The shield plate of a wafer chuck rests on three stacks of disc springs. It must stay insulated from them, as we measure at up to 500 V with very low leakage. I need the insulator between spring and shield: 450 a year.

Measure from the shield's underside. The shield is 6.5 mm thick and has a 9 mm hole. The springs, 14 mm across with a 7.2 mm bore, end 1.5 mm below it and press with 220 to 285 N, day and night. An earthed steel post of 6.97 mm stands in their middle and ends 2 mm above the datum. The part has to slide on this post while the chuck is levelled by ±0.5 mm, and to centre the shield on it.

From above, a second insulator with a sleeve of 6.9 mm comes down to 2.5 mm above the datum, round the levelling screw. Between shield and any earthed metal I want at least 2.5 mm along every surface. The room is clean, at 15 to 30 °C.

This seat has to insulate, slide and carry a constant load at once. PEEK does all three; PTFE would insulate too, but creeps under a spring that never lets go, and the chuck would lose its level. The shape is round, so it is turned from rod and its bore reamed.

The flange fills the 1.5 mm between springs and shield. Its 16.5 mm diameter comes from the leakage path: from the springs' rim it runs (16.5 - 14) / 2 = 1.25 mm outward and 1.5 mm up, 2.75 mm in all. A 14 mm flange would leave only 1.5 mm. The 2.75 mm holds only while the springs stand in the middle: they can shift (7.2 - 6.97) / 2 = 0.115 mm on the post and the seat 0.015 mm the other way, which leaves 2.62 mm on one side. A 16 mm flange would leave 2.37 mm there, 0.13 mm short.

At the rear post the shield ends 8 mm behind the axis, so the flange reaches 0.25 mm under the tube guide's foot, which is screwed on there. I ask the foot's designer for a 0.5 mm chamfer on that lower edge, so that a foot fitted slightly low doesn't bear on the flange.

The sleeve, 8.9 mm across, lines the shield's hole up to 5 mm. The upper insulator's sleeve starts at 2.5 mm, so the two overlap by 2.5 mm, and no straight gap leads from screw or post to the shield.

The 7 mm bore has 0.03 mm of play on the post. That lets the seat slide, and with 0.1 mm in the hole it keeps the shield centred.

The model, in FreeCAD:

```python
"""Levelling seat. Lies on the springs and slides on the post; with the upper insulator it keeps the shield off the earthed metal.
Drawn upside down: z = 0 is the shield's underside, and +Z points down to the springs."""

import FreeCAD as App
import Part
from FreeCAD import Vector

INSULATOR_T = 1.5
BUSH_PLAY = 0.1
LEVEL_POST_D = 7
LEVEL_SEAT_D, LEVEL_SEAT_L, LEVEL_SEAT_FLANGE_D = 9, 5, 16.5
Z = Vector(0, 0, 1)
ORIGIN = Vector(0, 0, 0)

bore = LEVEL_POST_D
d = LEVEL_SEAT_D
length = LEVEL_SEAT_L
flange_d = LEVEL_SEAT_FLANGE_D

flange = Part.makeCylinder(flange_d / 2, INSULATOR_T, ORIGIN, Z)
sleeve = Part.makeCylinder((d - BUSH_PLAY) / 2, length, ORIGIN, -Z)
hole = Part.makeCylinder(bore / 2, length + INSULATOR_T, Vector(0, 0, -length), Z)
bush = flange.fuse(sleeve).cut(hole).removeSplitter()

result = bush
Part.show(result)
```
